Hold a handpan mallet on a robot's wrist and cover the joint between them. The datum is the flat face of the wrist's foot, which is round, 62 mm across, but squared off on one side, 35.5 mm from the axis. A metal adapter is already bolted there: a disc 45.9 mm in diameter, from 6 to 14 mm beyond the face, with screw heads up to 19 mm. Its rim has two M4 threads, opposite each other, 10 mm from the face. The mallet is an 8 mm composite rod, 234 mm from its end to the centre of its 25 mm ball, and crews replace it when it wears. The wrist gives way at about 10 N m, so the ball never sees more than some 31 N sideways. The piece is close to the audience and gets bumped in transport. Yearly need: 800.

At 800 a year a plain round shape is quickly turned from bar. I choose black acetal: it cuts cleanly, needs no finish, and doesn't scratch an instrument it touches.

The cone runs from 62 mm, flush with the foot's round side, to 30 mm at the tip, over 74 mm. A 46 mm bore, 20 deep, slips over the adapter and clears its screw heads by 1 mm. Two countersunk M4 screws go through the side into the adapter, with about 7 mm of wall there and their heads below the surface.

The rod sits 45 mm deep in an 8.1 mm hole. With 31 N at the ball, 189 mm beyond the tip, the hole sees 5.9 N m, or about 200 N near each end of the grip, which acetal bears easily. One M5 set screw, 10 mm from the tip, holds the rod, so a mallet is changed with one key. The thread is about 13 mm long, since plastic threads need length. Two fine grooves near the tip are decoration.

CAD program (CadQuery, mm):

```python
"""Mallet cone."""

import cadquery as cq

HAND = 63  # wrist to tool flange, which lies inside the cone
LEAD = 0.5  # lead-in chamfer
CLEAR = {2: 2.4, 2.5: 2.9, 3: 3.4, 4: 4.5, 5: 5.5, 6: 6.6}
PITCH = {2: 0.4, 2.5: 0.45, 3: 0.5, 4: 0.7, 5: 0.8, 6: 1, 8: 1.25, 10: 1.5, 12: 1.75}
SUNK_HEAD = 2.24  # ISO 10642 head over its thread
FOOT_Z = -57
TOOL_D = 62
ADAPTER, ADAPTER_ROOM = (46, 8), 6  # the cone goes over it and its screw heads
CONE_LENGTH, CONE_TIP, CONE_SCREW, CONE_RIM = 74, 30, 10, 5
CONE_GROOVES, CONE_GROOVE = (20, 26), (0.9, 0.6)  # from the tip; width and depth
MALLET_ROD = 8
MALLET_GRIP = 45


def spun(plane, origin, points):
    """A round body from (radius, height) points, about the plane's y axis."""
    return cq.Workplane(plane, origin=origin).polyline(points).close().revolve(360, (0, 0), (0, 1))


def cone_outside():
    """From the tip to the face that lies on the tool bracket's foot, z = 0."""
    r, tip = TOOL_D / 2, CONE_TIP / 2
    return [(tip - 1, -CONE_LENGTH), (tip, 1 - CONE_LENGTH), (r, -CONE_RIM), (r, -0.6), (r - 0.6, 0)]


def cone_radius(z):
    return CONE_TIP / 2 + (TOOL_D - CONE_TIP) / 2 * (z + CONE_LENGTH - 1) / (CONE_LENGTH - CONE_RIM - 1)


def cone_grooves():
    """The floor's radius and the lower edge of each."""
    return [(round(cone_radius(at - CONE_LENGTH) - CONE_GROOVE[1], 1), at - CONE_LENGTH) for at in CONE_GROOVES]


def cone_bore():
    r, depth = ADAPTER[0] / 2, HAND + FOOT_Z + ADAPTER[1] + ADAPTER_ROOM
    return [(r + LEAD, 0), (r, -LEAD), (r, -depth), (0, -depth)]


CONE_SIDE_Z = -HAND - FOOT_Z - ADAPTER[1] / 2


def side_hole():
    """A countersunk clearance hole from the front, its head 1 under the surface."""
    r, sink = CLEAR[4] / 2, 4 * SUNK_HEAD + 2 * 1
    points = [(0, -1), (sink / 2 + 1, -1), (r, sink / 2 - r), (r, 8), (0, 8)]
    return spun("XY", (0, -round(cone_radius(CONE_SIDE_Z), 1), CONE_SIDE_Z), points)


def rod_hole():
    r = (MALLET_ROD + 0.1) / 2
    points = [(0, -1), (r, -1), (r, MALLET_GRIP), (0, MALLET_GRIP + r * 0.6)]
    return spun("XZ", (0, 0, -CONE_LENGTH), points)


def screw_hole():
    """Tapped M5, from the side into the rod's hole."""
    return (
        cq.Workplane("YZ", origin=(CONE_TIP / 2 + 3, 0, CONE_SCREW - CONE_LENGTH))
        .circle(5 / 2)
        .extrude(-(CONE_TIP / 2 + 0.5))
    )


part = spun("XZ", (0, 0, 0), [(0, -CONE_LENGTH), *cone_outside(), *cone_bore()])
for r, z in cone_grooves():
    part = part.cut(cq.Workplane("XY", origin=(0, 0, z)).circle(TOOL_D / 2).circle(r).extrude(CONE_GROOVE[0]))

side = side_hole()
result = part.cut(side).cut(side.mirror("XZ")).cut(rod_hole()).cut(screw_hole())
```
